An upright panel divides the battery bay of a pipe robot from its electronics and carries wiring parts on both faces. Three a year.

Heights are from the floor, sideways from the middle, seen from the rear:
- The hood inside is 428 mm wide, with a half-round top of 214 mm radius centred 168 mm up. It drops on from above. No cable passes round the panel's edge.
- Floor threads M5: 182 left, 30 left and 182 right, 19 mm ahead of the panel's rear face.
- Front: an 80 mm fan at 125 left, 230 up, screws 71.5 mm square. Two terminal rails at 30 and 88 right, screws at 173 and 317 up.
- Rear: fuse block and contactor, screws at 12 and 104 right, 282 and 206 up.
- Cable bundles pass through at 34 left, 260 up, and 150 right, 220 up.

All these parts use M4 screws and weigh 0.9 kg together. They must come off from one side. The fan needs a free path.

Parts must come off from one side, so the panel itself has to hold the threads. That sets the thickness: 4 mm gives an M4 screw more than five turns. Thinner sheet would need nuts behind it.

I cut the blank by laser from 5052-H32, bend one foot on the brake and tap the holes. The foot is 26 mm deep with a 5 mm inside radius, and points forward, where its three screws can be reached. One sheet with a bend saves separate brackets.

The outline is an arch of 196 mm radius, 18 mm inside the hood, so the hood drops over it freely and the fan's air can flow back round it. This edge is bare, so no cable may go over it.

The fan blows through a 76 mm hole. Two windows, 44 x 110 and 36 x 70 mm, let the bundles through. Their corners have a 12 mm radius, so that an edge strip can follow them and guard the cables.

The part in CadQuery (millimetres):

```python
"""Terminal panel. The arched panel between batteries and electronics, seen from the rear: x points right from the middle, and y up, with the floor at y = 180.
z = 0 is its rear face, and its foot points forward, toward -z."""

from math import cos, radians, sin
import cadquery as cq

CLEAR = {3: 3.4, 4: 4.5, 5: 5.5, 6: 6.6, 8: 9, 10: 11}


def mirrored(*points):
    """The points and their images across x = 0."""
    return [(side * x, y) for x, y in points for side in (-1, 1)]


def paired(*points):
    """The points and their images across y = 0."""
    return [(x, side * y) for x, y in points for side in (-1, 1)]


def polar(radius, angle, centre=(0, 0)):
    return centre[0] + radius * cos(radians(angle)), centre[1] + radius * sin(radians(angle))


def grid_of(across, along, centre=(0, 0)):
    return [(centre[0] + x, centre[1] + y) for x, y in paired(*mirrored((across / 2, along / 2)))]


DECK_Z = 160
DECK_T = 10
FLOOR_T = 10
FLOOR_Z = DECK_Z + DECK_T + FLOOR_T
ARCH_Z = 348
SHEET_T, SHEET_BEND = 4, 5
PANEL_Y, PANEL_R, PANEL_FOOT = 208, 196, 26
PANEL_SCREWS = [(x, PANEL_Y + 19) for x in (-182, -30, 182)]
PANEL_WINDOWS = [(-34, 440, 44, 110), (150, 400, 36, 70)]
WINDOW_CORNER = 12
FAN_AT, FAN, FAN_SCREW_SPAN = (-125, 410), (80, 25), 71.5
DIN_RAILS = [(30, 425), (88, 425)]
DIN_SCREWS = [(x, z + s) for x, z in DIN_RAILS for s in (-72, 72)]
UNIT_EAR = 6
PANEL_UNITS = {"Fuse block": ((58, 462), (80, 40, 30)), "Contactor": ((58, 386), (80, 44, 36))}  # behind the panel


def ears(centre, size):
    """The two screws of a boxed unit."""
    return [(centre[0] + s * (size[0] / 2 + UNIT_EAR), centre[1]) for s in (-1, 1)]


FAN_SCREWS = grid_of(FAN_SCREW_SPAN, FAN_SCREW_SPAN, FAN_AT)
PANEL_UNIT_SCREWS = [p for centre, size in PANEL_UNITS.values() for p in ears(centre, size)]


def arch(radius, bottom):
    return (
        cq.Workplane("XY")
        .moveTo(-radius, ARCH_Z)
        .lineTo(-radius, bottom)
        .lineTo(radius, bottom)
        .lineTo(radius, ARCH_Z)
        .threePointArc((0, ARCH_Z + radius), (-radius, ARCH_Z))
        .close()
    )


def window(x, z, width, height):
    return (
        cq.Workplane("XY", origin=(x, z, 0))
        .rect(width, height)
        .extrude(-SHEET_T)
        .edges("|Z")
        .fillet(WINDOW_CORNER)
    )


knee = FLOOR_Z + SHEET_T + SHEET_BEND
bend = (knee, -SHEET_T - SHEET_BEND)
foot = (
    cq.Workplane("YZ")
    .moveTo(knee, 0)
    .threePointArc(polar(SHEET_BEND + SHEET_T, 135, bend), (FLOOR_Z, bend[1]))
    .lineTo(FLOOR_Z, -PANEL_FOOT)
    .lineTo(FLOOR_Z + SHEET_T, -PANEL_FOOT)
    .lineTo(FLOOR_Z + SHEET_T, bend[1])
    .threePointArc(polar(SHEET_BEND, 135, bend), (knee, -SHEET_T))
    .close()
    .extrude(PANEL_R, both=True)
)
panel = arch(PANEL_R, knee).extrude(-SHEET_T).union(foot)

for opening in PANEL_WINDOWS:
    panel = panel.cut(window(*opening))
panel = panel.cut(cq.Workplane("XY").moveTo(*FAN_AT).circle(FAN[0] / 2 - 2).extrude(-SHEET_T))

panel = panel.cut(
    cq.Workplane("XY")
    .pushPoints(FAN_SCREWS + DIN_SCREWS + PANEL_UNIT_SCREWS)
    .circle(4 / 2)
    .extrude(-SHEET_T)
)
panel = panel.cut(
    cq.Workplane("XZ", origin=(0, FLOOR_Z + SHEET_T, 0))
    .pushPoints([(x, PANEL_Y - y) for x, y in PANEL_SCREWS])
    .circle(CLEAR[5] / 2)
    .extrude(SHEET_T)
)

result = panel
```
